This is the moving top of a six-legged motion platform. It carries the payload and is thrown about with it, so its own mass counts. The datum is the middle of its underside.

- Payload: 300 kg, bolted to M10 threads, six on a 300 mm circle and six on a 680 mm circle, at 0°, 60° and so on.
- Legs: six joint yokes bear on the underside. They stand in pairs at 30°, 150° and 270°, each 280 mm out along that line and 75 mm to either side of it.
- Each yoke has a 98 mm flange, a spigot 49.94 mm across and 2 mm high, and four M8 threads 10 mm deep. These lie ±22 mm along that outward line and ±34 mm across it.
- A leg pushes or pulls with up to 6.7 kN, at a slant.
- Nothing but the payload may stand above the top face.
- At most 30 kg and 860 mm across.
- 30 a year, used indoors.

The mass limit picks the metal. A 780 mm disc, 20 mm thick, weighs 26 kg in 6061-T6 and would weigh 75 kg in steel. It is milled from plate, drilled and tapped, then anodised.

The diameter leaves 50 mm from the outer M10 holes to the rim. The full 20 mm of thickness gives each M10 screw two diameters of thread.

The yokes are tapped, so their screws come down from the top. Each hole is counterbored 14 mm deep, which leaves 6 mm of metal under the head. An M8 × 16 screw then fills the yoke's 10 mm of thread, and its 8 mm head lies 6 mm below the surface, clear of the payload.

Each yoke's spigot sits in a 50 mm recess, 2.5 mm deep. The recess takes the sideways part of the leg's push, and the extra 0.5 mm of depth lets the flange, not the spigot, meet the table. A chamfer at each mouth guides the spigot in.

CAD program (CadQuery, mm):

```python
"""Table. The origin is the middle of the top face, z up; the brief's datum, the middle of the underside, lies at z = -20."""

import math
import cadquery as cq

HEAD_R, HEAD_HALF = 280, 75  # yokes: out along each pair's line, and to either side of it
TABLE_D, TABLE_T, TABLE_EDGE = 780, 20, 0.5
LOAD_RINGS, LOAD_M = ((150, 0), (340, 0)), 10  # six tapped holes on each radius for the payload
YOKE_HOLES = [(x, y) for x in (-22, 22) for y in (-34, 34)]
YOKE_GRIP = 6  # metal left under the heads of each yoke's four M8 screws, which come down from the table's top
PILOT_D = 50
RECESS_H = 2.5
RECESS_LEAD = 0.5
CLEAR = {3: 3.4, 4: 4.5, 5: 5.5, 6: 6.6, 8: 9}
COUNTERBORE = {6: (11, 6.5), 8: (14, 8.5)}


def swung(x, y, degrees):
    c, s = math.cos(math.radians(degrees)), math.sin(math.radians(degrees))
    return x * c - y * s, x * s + y * c


def circle_of(d, count, start=0):
    return [swung(d / 2, 0, start + 360 * k / count) for k in range(count)]


HEADS = [(side * HEAD_HALF, turn) for turn in (0, 120, 240) for side in (-1, 1)]  # offset from the pair's line, and the pair's angle
HEAD_CENTRES = [swung(across, -HEAD_R, turn) for across, turn in HEADS]
TABLE_HOLES = [swung(across - y, x - HEAD_R, turn) for across, turn in HEADS for x, y in YOKE_HOLES]  # x along the pair's outward line
LOAD_HOLES = [p for r, start in LOAD_RINGS for p in circle_of(2 * r, 6, start)]

top = cq.Workplane("XY")
underside = cq.Workplane("XY", origin=(0, 0, -TABLE_T))

table = top.circle(TABLE_D / 2).extrude(-TABLE_T).edges("%CIRCLE").chamfer(TABLE_EDGE)

# The seats of the yokes' spigots, with their lead-ins
table = (
    table.copyWorkplane(underside)
    .pushPoints(HEAD_CENTRES)
    .circle(PILOT_D / 2)
    .cutBlind(RECESS_H)
    .faces("<Z")
    .edges(cq.selectors.RadiusNthSelector(0))
    .chamfer(RECESS_LEAD)
)

# Counterbored holes for the yokes' screws, and the payload's tapped holes
table = (
    table.copyWorkplane(top)
    .pushPoints(TABLE_HOLES)
    .cboreHole(CLEAR[8], COUNTERBORE[8][0], TABLE_T - YOKE_GRIP)
    .copyWorkplane(top)
    .pushPoints(LOAD_HOLES)
    .hole(LOAD_M)
)

result = table
```
